The slotted top of a training bench is laid from planks side by side. This one also lets cables through. Datum: middle of its upper face, x across, y to the rear.

- Planks repeat every 160 mm. Slots for 8 mm T-nuts must continue every 32 mm across the joints.
- The top lies 20 mm above its supports, between end rims 1,121.9 mm apart.
- Supports: beams 50.8 mm wide at y = −290, 195 and 465, and end rails from y = ±529.2 outward. This is the outermost plank, so a side rail also lies under it from x = 49.2 outward, along its whole length.
- M6 bolts come up from below at x = −48, y = −290 and 465, into T-nuts.
- A snap-in brush entry with a 70 × 220 mm body sits at (−20, 305).
- A lead seal for a 32 mm hole sits at (0, −386).
- Load: 1 kN on the plank, clear of the brush entry.
- 120 a year.

Slots along the full length make this an extrusion, in 6063-T6, sawn to 1,120 mm. It is 159.6 mm wide, which leaves 0.4 mm to the next plank.

Five slots open upward at 32 mm pitch. Two open downward at x = ±48, midway between upper ones, so both sets fit in 20 mm of thickness. The lower slots take the holding nuts, and no screw shows on top. The rest is hollow with 2.5 mm walls.

The longest free span is 434 mm between beams, with the side rail's help left out. There 1 kN gives 108 N m × 10 mm / 58,000 mm⁴ = 19 MPa.

The 70 × 220 mm window and the 32 mm hole are routed after sawing. The window starts over the beam at y = 195, so about 195 mm of its length is open below. The 25 mm strip beside it carries 1 kN at 55 N m × 10.7 mm / 9,800 mm⁴ = 60 MPa.

CAD program (build123d, mm):

```python
"""Window plank."""

import math
from types import SimpleNamespace as Sizes
from build123d import *

PLANK, PLANK_GAP, PLANK_THICKNESS, PLANK_LENGTH, PLANK_WALL = 160, 0.4, 20, 1120, 2.5
SLOT_PITCH, SLOT, SLOT_LIP, SLOT_ROOM = 32, 8.2, 2, (13.5, 6)
HARNESS_AT, HARNESS_HOLE = -386, 32     # the lead seal's hole: its place in y, and its diameter
CABLE_WINDOW, CABLE_WINDOW_AT = (70, 220), (460, 305)
WAYS = {"+X": Vector(1, 0, 0), "-X": Vector(-1, 0, 0), "+Y": Vector(0, 1, 0), "-Y": Vector(0, -1, 0), "+Z": Vector(0, 0, 1), "-Z": Vector(0, 0, -1)}
LEAD_IN = 0.5
BREAK_OUT = 0.5
CENTRE = (0, 0)
FEATURES = []           # every machined feature, in order


def spot(way, level, p=CENTRE):
    return Vector({"X": (level, *p), "Y": (p[0], level, p[1]), "Z": (*p, level)}[way[1]])


def seat(way, level, p=CENTRE, turn=0):
    """A place on a face, with its Z looking out along way."""
    return Plane(spot(way, level, p), x_dir=(0, 1, 0) if way[1] == "X" else (1, 0, 0), z_dir=WAYS[way]).location * Rot(0, 0, turn)


def inward(way, level, depth):
    return level - depth * (1 if way[0] == "+" else -1)


def grid(wide, high, about=CENTRE):
    return [(about[0] + a * wide / 2, about[1] + b * high / 2) for a in (-1, 1) for b in (-1, 1)]


def outline(points, radius=0):
    """A flat face through points; a third number is that corner's own radius."""
    face = Face(Wire.make_polygon([(p[0], p[1], 0) for p in points]))
    for p in points:
        if r := p[2] if len(p) > 2 else radius:
            face = face.fillet_2d(r, [min(face.vertices(), key=lambda v: math.hypot(v.X - p[0], v.Y - p[1]))])
    return face


def oblong(wide, high, radius=0, about=CENTRE):
    a, b, c, d = grid(wide, high, about)
    return outline([a, c, d, b], radius)


def prism(axis, face, start, end):
    """A flat face drawn out along X, Y or Z."""
    plane = {"X": Plane.YZ, "Y": Plane.XZ, "Z": Plane.XY}[axis]
    return Solid.extrude(Pos(spot("+" + axis, start)) * (plane * face), WAYS["+" + axis] * (end - start))


def turned(profile):
    """A profile of (radius, height) turned about Z."""
    points = [p for p, q in zip(profile, profile[1:] + profile[:1]) if math.dist(p, q) > 1e-6]
    return Solid.revolve(Face(Wire.make_polygon([(r, 0, z) for r, z in points])), 360, Axis.Z)


def join(*solids):
    add(list(solids))


def remove(*solids):
    add(list(solids), mode=Mode.SUBTRACT)


def machined(kind, way, level, solids, **sizes):
    FEATURES.append(Sizes(kind=kind, way=way, level=level, solids=solids, **sizes))
    remove(*solids)


def pocket(way, level, faces, depth, above=0, through=False):
    faces = faces if isinstance(faces, list) else [faces]
    machined("pocket", way, level, [prism(way[1], f, inward(way, level, -above), inward(way, level, depth)) for f in faces], faces=faces, depth=depth, above=above, through=through)


def bore(way, level, at, d, depth, fit=False, above=0, through=False):
    """A milled round recess; a fit is H7 and has a lead-in."""
    r, lead = d / 2, LEAD_IN * fit
    cutter = turned([(0, above), (r + lead, above), (r + lead, 0), (r, -lead), (r, -depth - BREAK_OUT * through), (0, -depth - BREAK_OUT * through)])
    machined("bore", way, level, [seat(way, level, at) * cutter], at=at, d=d, depth=depth, fit=fit, above=above, through=through)


def tee_slot(x, face, way):
    """The corners of a T-slot in a face at that height, from -x to +x; way: 1 if it opens upward."""
    half = [(-SLOT / 2, 0), (-SLOT / 2, SLOT_LIP), (-SLOT_ROOM[0] / 2, SLOT_LIP), (-SLOT_ROOM[0] / 2, SLOT_LIP + SLOT_ROOM[1])]
    return [(x + u, face - way * v) for u, v in half + [(-u, v) for u, v in half[::-1]]]


def plank_section():
    """Outline and cells, across X and up Z, with the top at 0."""
    low, wall, wide, edge = -PLANK_THICKNESS, PLANK_WALL, SLOT_ROOM[0], (PLANK - PLANK_GAP) / 2
    tops, unders, deep = [k * SLOT_PITCH for k in range(-2, 3)], (-1.5 * SLOT_PITCH, 1.5 * SLOT_PITCH), SLOT_LIP + SLOT_ROOM[1] + wall
    rim = [(-edge, low), *[p for x in unders for p in tee_slot(x, low, -1)], (edge, low), (edge, 0), *[p for x in tops for p in tee_slot(x, 0, 1)][::-1], (-edge, 0)]
    cell = lambda x0, x1, z0, z1: [(x0, z0), (x1, z0), (x1, z1), (x0, z1)]
    cells = [cell(x - wide / 2, x + wide / 2, low + wall, -deep) for x in tops] + [cell(x - wide / 2, x + wide / 2, low + deep, -wall) for x in unders]
    for s in (-1, 1):
        cells += [cell(s * (SLOT_PITCH - wide) / 2, s * (SLOT_PITCH + wide) / 2, low + wall, -wall), cell(s * (tops[-1] + wide / 2 + wall), s * (edge - wall), low + wall, -wall)]
    return rim, cells


def profile(axis, section, start, end):
    rim, cells = section
    join(prism(axis, outline(rim), start, end))
    remove(*[prism(axis, outline(c), start, end) for c in cells])


def plank():
    profile("Y", plank_section(), -PLANK_LENGTH / 2, PLANK_LENGTH / 2)


with BuildPart() as piece:
    plank()
    pocket("+Z", 0, oblong(*CABLE_WINDOW, 7, (CABLE_WINDOW_AT[0] - 3 * PLANK, CABLE_WINDOW_AT[1])), PLANK_THICKNESS, through=True)
    bore("+Z", 0, (0, HARNESS_AT), HARNESS_HOLE, PLANK_THICKNESS, through=True)

result = piece.part
```
